This is the back half of a shielded RJ45 coupler's body. It takes one cord and carries the panel latch. Datum: centre and lower edge of its own outer face, in mm.
- Cord plug 11.68 x 6.6: port 11.9 x 6.8 at 8.5 deep, floor 3.85 up; tab slots 6.3 and 4.06 wide, catches 2.4 deep.
- Front half, 14.5 x 16 outside, meets it 16 deep. It has a square dowel, 1.65 across corners, at x -5.1 and a 1.6 hole at x +5.1, both 5.1 up. Its two side tabs lie 0.1 to 0.2 off the body, with windows 2.9 wide, centred 8 up, ending 3.3 deep.
- Latch foot on the roof: 11 wide, 1.15 thick, 4.5 to 10 deep; 0.13 ribs on it end at 8.6, where the arm rises; its toe, 0.8 thick, runs on from 8.6 to the joint at x -2.35 to -6.5, and the toe's claw dips 0.6 below the roof at x -3 to -6, beside the joint.
- Board module inside: 13.05 wide, 12.1 to 15.35 up; its 8.7 wide comb hangs to 7.05.
- Shield spring in the port, 0.15 thick: its plate lies on the back wall, 12 deep; its two leaves bear on the port's sides, 13.1 apart outside and 5.05 to 8.75 up; its two tabs, at x ±5.25 to ±5.75, pass through the wall 8.5 to 8.65 up and are folded down behind it, 13.3 deep.
- 50 N cord pull; 300,000 a year.

A 50 N pull, a shield to continue and 300,000 a year point to die-cast zinc with copper and nickel plate. The port is cored from the face; the catches and the module's pocket from the joint.

The latch seat stands on the roof: two lips on short legs, 11.3 apart inside, with a 1.2 gap beneath. The foot's ribs reach 1.28, so the lips crush them by up to 0.08 and the foot sits without play. The lips are 4 long, to resist the foot levering up when the arm is pressed. A third slide forms the seat. A notch in the roof at the joint lets the claw through to bear on the front half.

Each side has a lug 0.55 proud. It is ramped toward the joint so that the tab rides up, and square behind so that it holds; the tab catches by about 0.34. A square dowel and a round hole, side by side, match the front half's pair.

The model, in build123d:

```python
"""Rear housing. Its outer face lies at y = 0, the face's lower edge at z = 0; y runs inward, to the joint."""

from math import radians, tan
from build123d import *

FACE_W, FACE_H = 14.5, 16  # keystone face
LENGTH = 32
SEAM = LENGTH / 2
DRAFT = 0.5
SLOPE = tan(radians(DRAFT))
EDGE_R, FACE_R, LEAD_IN = 0.3, 0.15, 0.2
WALL = 1
PLAY = 0.1
PORT_W, PORT_Z = 12.1, (3.85, 10.85)
KEY_W, KEY_Z = 6.3, 2.25
KEY_TIP_W, KEY_TIP_Z = 4.06, 0.8
CATCH_Y, STOP_Y, STOP_H = 2.4, 8.5, 0.5
TOP_STOP_X, TOP_STOP_Z = 5.2, 9.9  # for the plug's upper corners
GROOVE_X, GROOVE_Z = 6.55, (4.8, 9.1)
BACK_Y, BACK_T = 12, 1.3  # the port's back wall
RIM_W, RIM_Z, RIM_H, RIM_BEVEL = 10.25, 6.15, 0.5, 25
TAB_HOLE_X, TAB_HOLE_Z = (5.15, 5.9), (8.5, 9.25)  # for the shield spring's tabs
POCKET_W, POCKET_Z = 13.25, (12.1, 15.45)
BAY_W, BAY_Z = 10.4, 9.5  # keeps the metal 1.2 from the outer contacts
COMB_SLOT_W, COMB_SLOT_Z = 9.1, 6.8
CHANNEL_W, CHANNEL_Z = 6.55, (0.7, 4.7)
HOLLOW_W, CORE_R = 12.4, 0.5
CORING_X, CORING_TOP, CORING_Y = 4.1, 2.95, 5
PANEL_Y = (8.5, 10.2)  # the underside is lowest at the first
DECK_H = 0.4
LUG_Y = 28.5
LUG_LEN = 2.4
LUG_W = 2.6
LUG_H = 0.55
LUG_LAND = 0.6
DOWEL_AT, BOSS = (5.1, 5.1), 2.9
DOWEL_CORNERS, DOWEL_LEN, DOWEL_HOLE, DOWEL_DEPTH = 1.65, 2.2, 1.6, 3  # plating makes the corners 0.06 tighter
SEAT_X = (5.65, 6.55)
LIP_X, LIP_Y, SEAT_H = 3.1, (7.5, 11.5), 1.9
SEAT_GAP = 1.2
CLAW_X = (3, 6)
CLAW_LEN = 1.2
FOLD_R = 0.45
ROOF = FACE_H + SEAM * SLOPE
BELLY = -PANEL_Y[0] * SLOPE
SIDES = (-1, 1)


def across(y):
    """Sketch plane square to the ports, with x and z as its axes; it looks toward the face."""
    return Plane.XZ.offset(-y)


def span(u, v):
    """Corners of the rectangle between two pairs of limits."""
    (u0, u1), (v0, v1) = sorted(u), sorted(v)
    return (u0, v0), (u1, v0), (u1, v1), (u0, v1)


def centred(width):
    return -width / 2, width / 2


def sided(side, limits):
    return [side * limit for limit in limits]


def port_room():
    """The port with its keyway, stops, spring grooves and tab holes."""
    with BuildPart(mode=Mode.PRIVATE) as room:
        with BuildSketch(across(0)):
            Polygon(*span(centred(PORT_W), PORT_Z), align=None)
        extrude(amount=-STOP_Y, taper=DRAFT)
        with BuildSketch(across(0)):
            Polygon(*span(centred(PORT_W), (PORT_Z[0] + STOP_H, PORT_Z[1])), align=None)
            Polygon(*span((-GROOVE_X, GROOVE_X), GROOVE_Z), align=None)
        extrude(amount=-BACK_Y, taper=DRAFT)
        with BuildSketch(across(0)):
            Polygon(*span(centred(KEY_W), (KEY_Z, CHANNEL_Z[1])), align=None)
            Polygon(*span(centred(KEY_TIP_W), (KEY_TIP_Z, KEY_Z)), align=None)
        extrude(amount=-CATCH_Y)
        with BuildSketch(across(BACK_Y)):
            for side in SIDES:
                Polygon(*span(sided(side, TAB_HOLE_X), TAB_HOLE_Z), align=None)
        extrude(amount=-BACK_T)
        with BuildSketch(across(BACK_Y)):  # rim round the comb
            Polygon(*span(centred(RIM_W), (RIM_Z, FACE_H)), align=None)
        extrude(amount=RIM_H, taper=RIM_BEVEL, mode=Mode.SUBTRACT)
        with BuildSketch(across(BACK_Y)):  # upper stops
            for side in SIDES:
                Polygon(*span(sided(side, (TOP_STOP_X, GROOVE_X)), (TOP_STOP_Z, FACE_H)), align=None)
        extrude(amount=BACK_Y - STOP_Y, taper=DRAFT, mode=Mode.SUBTRACT)
    return room.part


def socket_half():
    """What both housings share: the body, one port, and the rooms behind it."""
    with BuildPart(mode=Mode.PRIVATE) as half:
        with BuildSketch(Plane.YZ):
            Polygon((0, 0), (PANEL_Y[0], BELLY), (SEAM, 0), (SEAM, ROOF), (0, FACE_H), align=None)
        extrude(amount=FACE_W / 2, both=True)
        fillet([e for e in half.edges() if abs(e.tangent_at().Y) > 0.9], EDGE_R)
        fillet(half.faces().sort_by(Axis.Y)[0].edges(), FACE_R)
        add(port_room(), mode=Mode.SUBTRACT)
        chamfer(half.faces().sort_by(Axis.Y)[0].inner_wires()[0].edges(), LEAD_IN)

        with BuildSketch(across(SEAM)):  # pocket for carrier and board
            Polygon(*span(centred(POCKET_W), POCKET_Z), align=None)
            Polygon(*span(centred(BAY_W), (BAY_Z, POCKET_Z[0])), align=None)
            Polygon(*span(centred(COMB_SLOT_W), (COMB_SLOT_Z, BAY_Z)), align=None)
        extrude(amount=SEAM - WALL, taper=DRAFT, mode=Mode.SUBTRACT)
        with BuildSketch(across(SEAM)):  # channel for the plug's tab; it ends on the catches
            Polygon(*span(centred(CHANNEL_W), CHANNEL_Z), align=None)
        extrude(amount=SEAM - CATCH_Y, taper=DRAFT, mode=Mode.SUBTRACT)
        with BuildSketch(across(SEAM)) as hollow:  # behind the back wall, round the dowels' bosses
            Polygon(*span(centred(HOLLOW_W), (CHANNEL_Z[0], PORT_Z[1])), align=None)
            with Locations(*[(side * DOWEL_AT[0], DOWEL_AT[1]) for side in SIDES]):
                Rectangle(BOSS, BOSS, mode=Mode.SUBTRACT)
            fillet(hollow.vertices(), CORE_R)
        extrude(amount=SEAM - BACK_Y - BACK_T, taper=DRAFT, mode=Mode.SUBTRACT)
        anvils = half.edges().filter_by(Axis.X).filter_by(lambda edge: abs(edge.center().Z - TAB_HOLE_Z[0]) < PLAY)
        fillet(anvils, FOLD_R)  # the shield spring's tabs are folded over these
        with BuildSketch(across(SEAM)) as corings:  # in the heavy lower corners
            for side in SIDES:
                Polygon(*span(sided(side, (CORING_X, HOLLOW_W / 2)), (CHANNEL_Z[0], CORING_TOP)), align=None)
            fillet(corings.vertices(), CORE_R)
        extrude(amount=SEAM - CORING_Y, taper=DRAFT, mode=Mode.SUBTRACT)

        with BuildSketch(across(SEAM)):  # hole for the other housing's dowel
            with Locations((-DOWEL_AT[0], DOWEL_AT[1])):
                Circle(DOWEL_HOLE / 2)
        extrude(amount=DOWEL_DEPTH, taper=DRAFT, mode=Mode.SUBTRACT)
        chamfer(half.edges(Select.LAST).filter_by(GeomType.CIRCLE).sort_by(Axis.Y)[-1], PLAY)
        with BuildSketch(across(SEAM)):  # square dowel, whose corners are crushed like a knurl
            with Locations(DOWEL_AT):
                RegularPolygon(DOWEL_CORNERS / 2, 4, rotation=45)
        extrude(amount=-DOWEL_LEN, taper=DRAFT)
        chamfer(half.faces().sort_by(Axis.Y)[-1].edges(), LEAD_IN)
    return half.part


lug = LENGTH - LUG_Y
with BuildPart() as housing:
    add(socket_half())  # the body with its port
    with BuildSketch(Plane.XY.offset(FACE_H / 2)):  # snap lugs
        for side in SIDES:
            plan = [(0, lug), (LUG_H, lug), (LUG_H, lug + LUG_LAND), (0, lug + LUG_LEN)]
            Polygon(*[(side * (FACE_W / 2 + x), y) for x, y in plan[::side]], align=None)
    extrude(amount=LUG_W / 2, both=True)

    floor = ROOF - LIP_Y[0] * SLOPE
    top = floor + SEAT_H
    with BuildSketch(across(SEAM - LIP_Y[0])):  # latch seat: two lips on short legs
        for side in SIDES:
            Polygon(*span(sided(side, SEAT_X), (floor - DECK_H, top)), align=None)
            Polygon(*span(sided(side, (LIP_X, SEAT_X[1])), (floor + SEAT_GAP, top)), align=None)
    extrude(amount=LIP_Y[1] - LIP_Y[0], taper=DRAFT)
    with BuildSketch(across(SEAM)):  # guide rail on one side
        Polygon(*span(SEAT_X, (FACE_H, top)), align=None)
    extrude(amount=LIP_Y[0])
    with BuildSketch(across(SEAM)):  # notch for the latch's claw
        Polygon(*span((-CLAW_X[0] + PLAY, -CLAW_X[1] - PLAY), (POCKET_Z[1] - PLAY, top)), align=None)
    extrude(amount=CLAW_LEN + 3 * PLAY, mode=Mode.SUBTRACT)

result = housing.part
```
